- Input gear of a 4:1 planetary stage, turning with a servo motor.
- Meshes with three planets of 36 teeth, module 0.5, 20° pressure angle, on an 18 mm centre distance. The fixed ring has 108 teeth.
- Datum: the shoulder of the shaft that carries it. The planets' teeth lie from 0.9 to 10.7 mm off that shoulder.
- Shaft end: 10.02 mm diameter, 11 mm long, with a 3 × 3 × 10 key sunk 1.8 mm.
- The planets go in first, so the gear has to enter between them endways.
- 2.4 N m running, 7.2 N m peak, both directions; 3,000 rpm, at most 4,500; greased for life.
- 1,000 a year. Gear flanks can't be ground or lapped after hardening.

The ratio and centre distance call for 36 teeth, 19 mm over the tips. At the peak each planet takes 7.2 / (3 × 0.009) = 267 N, on flanks that reverse and run for years, so I choose 16MnCr5, hobbed and case hardened.

The flanks stay as hardened. The bore can be ground, and is, to 10 mm: that gives 0.02 mm of press on the shaft and holds the gear true. The key carries the torque if the press should slip.

The keyway reaches 6.4 mm from the centre, 0.2 mm over the key. At its corners 1.8 mm of metal is left below the tooth roots.

A width of 11 mm covers the planets' teeth with a little over at each end. The leading end has a 0.6 mm chamfer to find its way between the planets.

CAD program (CadQuery, mm):

```python
"""Sun gear, along z. The shaft's shoulder is at z = 115.3, and the end that leads between the planets at z = 104.3."""

import math
import cadquery as cq

EDGE = 0.3
LEAD = 0.6
PRESSURE = 20
MODULE, BACKLASH = 0.5, 0.04  # the backlash widens each tooth gap at the pitch circle
SUN_TEETH = 36
SUN_FROM = 104.3
SUN_TO = 115.3
SUN_BORE = 10
KEY_W = 3
KEYWAY_TO = 6.4


def polar(r, angle):
    return r * math.cos(math.radians(angle)), r * math.sin(math.radians(angle))


def spur_gap(teeth, inner, outer, play):
    """Three (radius, angle from the gap's middle) on an involute flank; play widens the gap."""
    pitch, alpha = MODULE * teeth / 2, math.radians(PRESSURE)

    def involute(r):
        a = math.acos(min(pitch * math.cos(alpha) / r, 1))
        return math.tan(a) - a

    return [
        (r, math.degrees((math.pi * MODULE / 2 + play) / 2 / pitch + involute(r) - involute(pitch)))
        for r in (inner, (inner + outer) / 2, outer)
    ]


def spur_sketch(teeth, root_d, tip_d, play, z):
    """An involute wheel with a tooth on x."""
    flank, step = spur_gap(teeth, root_d / 2, tip_d / 2, play), 360 / teeth
    wheel = cq.Workplane("XY", origin=(0, 0, z)).moveTo(*polar(tip_d / 2, 0.5 * step - flank[-1][1]))
    for k in range(teeth):
        falling, rising = ([polar(r, (k + 0.5) * step + side * a) for r, a in flank] for side in (-1, 1))
        wheel = (
            wheel.threePointArc(falling[1], falling[0])
            .lineTo(*rising[0])
            .threePointArc(rising[1], rising[2])
            .lineTo(*polar(tip_d / 2, (k + 1.5) * step - flank[-1][1]))
        )
    return wheel.close()


outer_r, bore_r = MODULE * (SUN_TEETH + 2) / 2, SUN_BORE / 2

blank = (
    cq.Workplane("XZ")
    .polyline([
        (bore_r + EDGE, SUN_FROM),
        (outer_r - LEAD, SUN_FROM),
        (outer_r, SUN_FROM + LEAD),
        (outer_r, SUN_TO),
        (bore_r + LEAD, SUN_TO),
        (bore_r, SUN_TO - LEAD),
        (bore_r, SUN_FROM + EDGE),
    ])
    .close()
    .revolve(360, (0, 0, 0), (0, 1, 0))
)

# the wheel's tips stand proud of the blank, so the blank gives the outside diameter
teeth = spur_sketch(
    SUN_TEETH, MODULE * (SUN_TEETH - 2.5), MODULE * (SUN_TEETH + 2.2), BACKLASH, SUN_FROM
).extrude(SUN_TO - SUN_FROM)

keyway = cq.Workplane("XY", origin=(0, 0, SUN_FROM)).box(
    KEYWAY_TO, KEY_W, SUN_TO - SUN_FROM, centered=(False, True, False)
)

result = blank.intersect(teeth).cut(keyway)
```
